A collaborative robot feels a touch by measuring the torque in its joints. In its two largest joints this part carries the gear's reaction to the housing and must make that torque measurable by strain gauges.

Datum: the end face of the output bearing's outer ring.

- Bearing ring: 133 mm spigot, 1.5 mm high; 160 mm flange; twelve M5 screws on a 151 mm circle, and on the same circle two more M5 clearance holes, opposite each other and each midway between two screws.
- Joint seal: 161 x 169 x 6 mm, rubber, pressed into the link on the joint's other side. Its lip runs on this part's rim, about 5 mm from the datum, and keeps dust and splashes out.
- Housing: 140 mm bore, its face at 7 mm.
- Gear ring: 135 mm outside, its face at 28.5 mm; sixteen M6 screws on a 120 mm circle.
- The gear's cup, 101.4 mm across, turns inside in grease, which must not escape.
- Torque: 460 N m rated, 800 peak, both ways. Signal at peak: at least 1 mV/V.
- Tilting loads on the joint should not disturb the reading.
- 2,000 a year.

Spokes would give a strong signal but let grease through, so the sensor is a closed tube twisted between gear and housing. Its end faces have no seal rings, so they go onto bearing and gear ring with sealant.

It is turned from 7075 tube, whose low stiffness and high strength suit a gauge body. A waist 5 mm long and 0.8 mm thick, at 66.9 mm mean radius, is cut last, while the rest is still stiff. At 800 N m its shear stress is 800,000 / (2π × 66.9² × 0.8) = 36 MPa. That strains the gauges by about 0.00066, or 1.3 mV/V.

Beside the waist the wall is 2.5 mm, so the strain gathers under the gauges. The 7 mm flange is clamped between bearing and housing; tilting loads cross there and miss the tube. An 8.5 mm end wall takes the gear's screws, with a lip that centres its ring and a 104.6 mm bore that clears the cup.

Two tapped holes let the bearing be held on before the joint goes into its housing.

The flange is 161 mm across to suit the joint seal. Bare 7075 is too soft for a rubber lip: with dust under it the lip would wear a groove in the rim and then leak. So the rim is hard-anodised, 0.04 mm thick, and polished to Ra 0.2 to 0.8; 161 mm is its finished size. The rest is masked, to keep fits and threads true, and the waist is cut afterwards, so that the gauges sit on bare metal.

The model, in build123d:

```python
"""Torque sensor 40. A closed torsion tube between output bearing and rigid spline, which also keeps the gear's grease in. Its thin waist gives about 1.3 mV/V at peak torque."""

import math
from collections import namedtuple
from build123d import *

SLIP = 0.05
LEAD_IN = 0.5
BOARD_T = 1.6
PITCH = {2.5: 0.45, 3: 0.5, 4: 0.7, 5: 0.8, 6: 1, 8: 1.25, 10: 1.5, 12: 1.75}
CLEAR = {2.5: 2.9, 3: 3.4, 4: 4.5, 5: 5.5, 6: 6.6, 8: 9, 10: 11, 12: 13.5}
BEARING_W = 7
SPLINE_SCREWS = 16
WAIST_W = 5
CUP_ROOM = 1.5
TUBE_PILOT = 5
LIP = 1.5
LIP_H = 2
REAR_FLANGE_T = 8.5
GEAR_FLANGE_T = 10
RING_H = 4.5
READ_GAP = 0.5
CHIP_H = 0.6
MOUNT_STEP = 1.5
MOUNT_T = 2.8
MOUNT_THREAD = 4.5
PAD_ROOM = 3


class Module:
    """Sizes of one drive module. z = 0 lies between output bearing and torque sensor; +z runs back to the drive board."""

    def __init__(s, **sizes):
        vars(s).update(sizes)
        s.out_z = -s.ring_w - s.pilot_h - 0.5
        s.web_z = s.out_z - s.web_t
        s.cup_z = s.cup - s.cup_depth  # the cup's floor nests in the output bearing's inner ring
        s.boss_z = s.cup_z + s.boss_t
        s.clamp_z = s.boss_z + s.clamp_t
        s.tube_z = s.cup_z - TUBE_PILOT
        s.motor_z = s.cup + s.spline_w
        s.front_z = s.motor_z + 6
        s.split_z = s.motor_z + GEAR_FLANGE_T  # where the motor comes off the gear
        s.stack_z = s.front_z + BEARING_W + 1 + s.winding
        s.rear_z = s.stack_z + s.stack + s.winding + 1
        s.brake_z = s.rear_z + REAR_FLANGE_T
        s.encoder_z = s.brake_z + s.brake_h + 0.5
        s.shaft_end = s.encoder_z + RING_H
        s.tube_end = s.shaft_end + 0.5 + RING_H
        s.reader_z = s.tube_end + READ_GAP + CHIP_H
        s.mount_z = s.brake_z - MOUNT_STEP
        s.ledge_z = s.mount_z + s.leg_l - MOUNT_THREAD
        s.plate_z = s.reader_z + BOARD_T + MOUNT_T
        s.board_z = s.plate_z + PAD_ROOM
        s.top_z = s.board_z + BOARD_T
        s.case_r = s.spline_d / 2 + LIP
        s.motor_r = s.stator_d / 2 + 6.5
        s.split_r = math.ceil(s.pitch_d / 2) + 1
        s.wave_pcd = (s.shaft_bore + s.nose_d) / 2


LARGE_TAIL = dict(tube_d=25, tube_bore=21, tube_bearing_d=32, shaft_bore=28, nose_d=40, tail_d=40, snap_t=1.5, snap_w=2.3, snap_d=39, snap_land=5.7, brake_seat=38, flats=36, encoder_d=52, brake_h=18, brake_l=25,
                  board_r=50, post_r=46, leg_w=32, leg_l=35, stage_x=24, pad=(14, 40), finger_r=5, tail="large")
SIZE_40 = Module(name="40", ratio=120, rated=460, peak=800, spline_d=135, spline_w=17, spline_pcd=120, spline_m=6, spline_l=35, wave_l=20, pitch_d=101.6, cup=28.5, cup_depth=34,
                 boss_d=64, boss_t=8, boss_bore=32, cup_pcd=50, cup_m=10, cup_l=25, clamp_t=5, flange_d=161, flange_t=7, seal_h=4, sensor_r=66.5, sensor_t=8.5, waist_t=0.8,
                 bore=140, land=16, mount_pcd=151, mount_m=5, mount_n=12, mount_l=25, keep_l=14, ring_w=20, ring_t=8, ring_d=140, hub_d=116, pilot_h=3.5,
                 out_pcd=100, out_m=6, out_n=12, out_l=20, web_t=8, web_hole=76, dowel=6,
                 stator_d=115, stack=32, gap_d=87, rotor_bore=72, winding=6.5, rim=2.8, brake_d=84, brake_pcd=76, lead_r=49, tie_l=65, **LARGE_TAIL)


def sin(degrees):
    return math.sin(math.radians(degrees))


def cos(degrees):
    return math.cos(math.radians(degrees))


def polar(r, angle):
    return r * cos(angle), r * sin(angle)


def circle_of(pcd, count, start=0):
    return [polar(pcd / 2, start + 360 * k / count) for k in range(count)]


def above(z):
    return Pos(0, 0, z)


def chamfered(profile):
    """Corners (r, z) of a turned profile; a third number chamfers that corner."""
    points = []
    for before, (r, z, *size), after in zip(profile[-1:] + profile[:-1], profile, profile[1:] + profile[:1]):
        for other in (before, after) if size else ():
            share = size[0] / math.hypot(other[0] - r, other[1] - z)
            points.append((r + (other[0] - r) * share, z + (other[1] - z) * share))
        if not size:
            points.append((r, z))
    return points


def half_section(profile):
    with BuildSketch(Plane.XZ) as section:
        with BuildLine():
            Polyline(*chamfered(list(profile)), close=True)
        make_face()
    return section.sketch


def revolved(profile):
    with BuildPart() as solid:
        revolve(half_section(profile), Axis.Z)
    return solid.part


Holes = namedtuple("Holes", "name at spots d depth kind through head sink pitch", defaults=("drill", True, None, None, None))


def tapped(name, at, spots, m, depth, through=False, pitch=None):
    return Holes(name, at, spots, m, depth, "tap", through, None, None, pitch or PITCH[m])


def tap_drill(holes):
    """Diameter and depth of the hole under a thread."""
    return round(holes.d - holes.pitch + 0.001, 2 if holes.d <= 3 else 1), holes.depth + (0 if holes.through else 3 * holes.pitch)


def bores(patterns):
    """The solids that hole patterns take out."""
    solids = []
    for h in patterns:
        r, mouth = h.d / 2, [(h.d / 2, 0)]
        if h.head:
            mouth = [(h.head[0] / 2, 0), (h.head[0] / 2, -h.head[1]), (r, -h.head[1])]
        if h.sink:
            mouth = [(h.sink / 2 + LEAD_IN, LEAD_IN), (mouth[0][0], mouth[0][0] - h.sink / 2), *mouth[1:]]
        floor = [(r, -h.depth)]
        if h.kind == "tap" and not h.through:
            core, depth = tap_drill(h)
            floor += [(core / 2, -h.depth), (core / 2, -depth)]
        tool = revolved([(0, mouth[0][1]), *mouth, *floor, (0, floor[-1][1])])
        solids += [h.at * Pos(x, y) * tool for x, y in h.spots]
    return solids


def mount_spots(s):
    return circle_of(s.mount_pcd, s.mount_n, 180 / s.mount_n)


def sensor_profile(s):
    """The flange's rim, on which the joint seal's lip runs, is hard-anodised 0.04 thick and polished; flange_d is its finished size."""
    pilot, seat, (waist, low, high) = s.bore / 2 - SLIP, s.spline_d / 2, sensor_waist(s)
    return [(s.sensor_r, 0, 0.3), (s.flange_d / 2, 0, 0.8), (s.flange_d / 2, s.flange_t), (pilot, s.flange_t), (pilot, s.flange_t + 2, 0.4), (s.case_r, s.flange_t + 2),
            (s.case_r, low), (waist, low), (waist, high), (s.case_r, high),
            (s.case_r, s.cup + LIP_H, 0.3), (seat, s.cup + LIP_H, 0.3), (seat, s.cup), (s.pitch_d / 2 + CUP_ROOM, s.cup), (s.pitch_d / 2 + CUP_ROOM, s.cup - s.sensor_t), (s.sensor_r, s.cup - s.sensor_t)]


def sensor_waist(s):
    """Its radius, and the heights between which it lies."""
    middle = (s.flange_t + 2 + s.cup - s.sensor_t) / 2
    return s.sensor_r + s.waist_t, middle - WAIST_W / 2, middle + WAIST_W / 2


def sensor_holes(s):
    return [Holes("module screws", above(s.flange_t), mount_spots(s), CLEAR[s.mount_m], s.flange_t),
            tapped("keeper screws", above(s.flange_t), circle_of(s.mount_pcd, 2), s.mount_m, s.flange_t, True),
            Holes("spline screws", above(s.cup), circle_of(s.spline_pcd, SPLINE_SCREWS), CLEAR[s.spline_m], s.sensor_t)]


s = SIZE_40
profile = sensor_profile(s)
patterns = sensor_holes(s)

with BuildPart() as piece:
    revolve(half_section(profile), Axis.Z)
    if patterns:
        add(bores(patterns), mode=Mode.SUBTRACT)

result = piece.part
```
